- Lowest plate of an exoskeleton's foot. It passes the ground force into four load cells, and into nothing else. 100 a year.
- Datum: the floor, below the ankle axis.
- Load cells: feet 9 mm above the floor, M6 threads, 34 mm behind and 205 mm ahead of the axis, 30 mm either side. Bodies 28 mm across.
- Foot frame above: underside at 11 mm, 122 mm wide, from 92 mm behind to 243 mm ahead, with a round toe. A foam gasket fills the gap.
- The frame is hollow, along the middle from 86 mm behind the axis to 235 mm ahead. At the heel its ceiling is at 26 mm, and screw heads hang below that, from 16.5 mm off the middle outward.
- A glued rubber tread, at least 3 mm thick, goes underneath.
- Load: 1.73 kN anywhere along the middle, heel edge included, and at times along the outer edge. Wet floors.

If the plate touches the frame, part of the force bypasses the load cells. So stiffness decides the shape: it must bend less than the 2 mm gap.

A 5 mm plate leaves 4 mm for the tread. Alone, with 1.73 kN on the heel's edge, 60 mm behind the cells, it would bend almost 7 mm. Two ribs on top, 6 mm wide and 15 mm high, raise its stiffness about fifteen times, and the heel then moves about 0.5 mm. The stress at the ribs' tops is 104 N m × 15.2 mm / 18,500 mm⁴ = 85 MPa, easy for 7075-T6. Load on the outer edge alone may close the gap, and is to be tested.

The ribs run 8 to 14 mm either side of the middle, between the heel's screw heads, and end 2 mm below its ceiling.

The plate is milled ribs up, then turned over for its countersinks. Countersunk holes take the load cells' screws from below. It is symmetrical and fits both feet.

The model, in build123d:

```python
"""Sole plate. Two ribs keep heel and toe off the frame, so that the whole load goes through the load cells."""

import math
from build123d import *

CLEARANCE = {3: 3.4, 4: 4.5, 5: 5.5, 6: 6.6, 8: 9, 10: 11}
TREAD_H = 4
SOLE_TOP = 9
FOOT_HALF = 61
HEEL_X = -92
SOLE_TOE = 245
LOAD_CELLS = [(x, y) for x in (-34, 205) for y in (-30, 30)]
SOLE_RIB_X = (-83, 228)
SOLE_RIB_Y = (8, 14)
SOLE_RIB_TOP = 24
ADD = Mode.ADD
CUT = Mode.SUBTRACT
UNIT = {"x": Vector(1, 0, 0), "y": Vector(0, 1, 0), "z": Vector(0, 0, 1)}


def spot(axis, point, level):
    """A point of a sketch that lies square to the axis: (y, z) across x, (x, z) across y, (x, y) across z."""
    a, b = point[:2]
    return Vector({"x": (level, a, b), "y": (a, level, b), "z": (a, b, level)}[axis])


def box(a0, a1, b0, b1, radius=0):
    return [(a0, b0, radius), (a1, b0, radius), (a1, b1, radius), (a0, b1, radius)]


def outline(axis, corners, level):
    """A face through corners (a, b) or (a, b, radius)."""
    points, ends = [spot(axis, c, level) for c in corners], []
    for k, corner in enumerate(corners):
        here, radius = points[k], corner[2] if len(corner) > 2 else 0
        back, ahead = (points[k - 1] - here).normalized(), (points[(k + 1) % len(points)] - here).normalized()
        half = math.radians(back.get_angle(ahead)) / 2
        reach = radius / math.tan(half)
        ends.append((here + back * reach, here + (back + ahead).normalized() * (radius / math.sin(half) - radius), here + ahead * reach) if radius else (here,))
    edges = []
    for this, following in zip(ends, ends[1:] + ends[:1]):
        edges += [Edge.make_three_point_arc(*this)] if len(this) == 3 else []
        edges += [Edge.make_line(this[-1], following[0])] if (following[0] - this[-1]).length > 1e-5 else []
    return Face(Wire(edges))


def prism(axis, corners, lo, hi, mode=ADD):
    extrude(outline(axis, corners, lo), hi - lo, dir=UNIT[axis], mode=mode)


def section(steps):
    """Half the section of a round piece from (diameter, z) or (diameter, z, chamfer)."""
    points, corners = [Vector(s[0] / 2, s[1]) for s in steps], []
    for k, step in enumerate(steps):
        beside = (points[k - 1], points[(k + 1) % len(points)]) if len(step) > 2 else ()
        corners += [points[k] + (other - points[k]).normalized() * step[2] for other in beside] or [points[k]]
    return [(p.X, p.Y) for p in corners]


def holes(axis, centres, level, way, steps):
    """Holes that enter at a level and run one way along the axis; steps are (diameter, depth) down the wall."""
    tool = Solid.revolve(outline("y", section([(0, 0), *steps, (0, steps[-1][1])]), 0), 360, Axis.Z)
    add([tool.moved(Plane(spot(axis, c, level), z_dir=UNIT[axis] * way).location) for c in centres], mode=CUT)


def countersunk(m, depth):
    return [(2.24 * m, 0), (CLEARANCE[m], (2.24 * m - CLEARANCE[m]) / 2), (CLEARANCE[m], depth)]


def sole_plan(toe, heel=HEEL_X, corner=16):
    return [(heel, -FOOT_HALF, corner), (toe, -FOOT_HALF, FOOT_HALF), (toe, FOOT_HALF, FOOT_HALF), (heel, FOOT_HALF, corner)]


with BuildPart() as part:
    prism("z", sole_plan(SOLE_TOE, HEEL_X - 2, 18), TREAD_H, SOLE_TOP)
    for side in (1, -1):
        prism("z", box(*SOLE_RIB_X, side * SOLE_RIB_Y[0], side * SOLE_RIB_Y[1], 2), SOLE_TOP, SOLE_RIB_TOP)
    holes("z", LOAD_CELLS, TREAD_H, 1, countersunk(6, SOLE_TOP - TREAD_H))

result = part.part
```
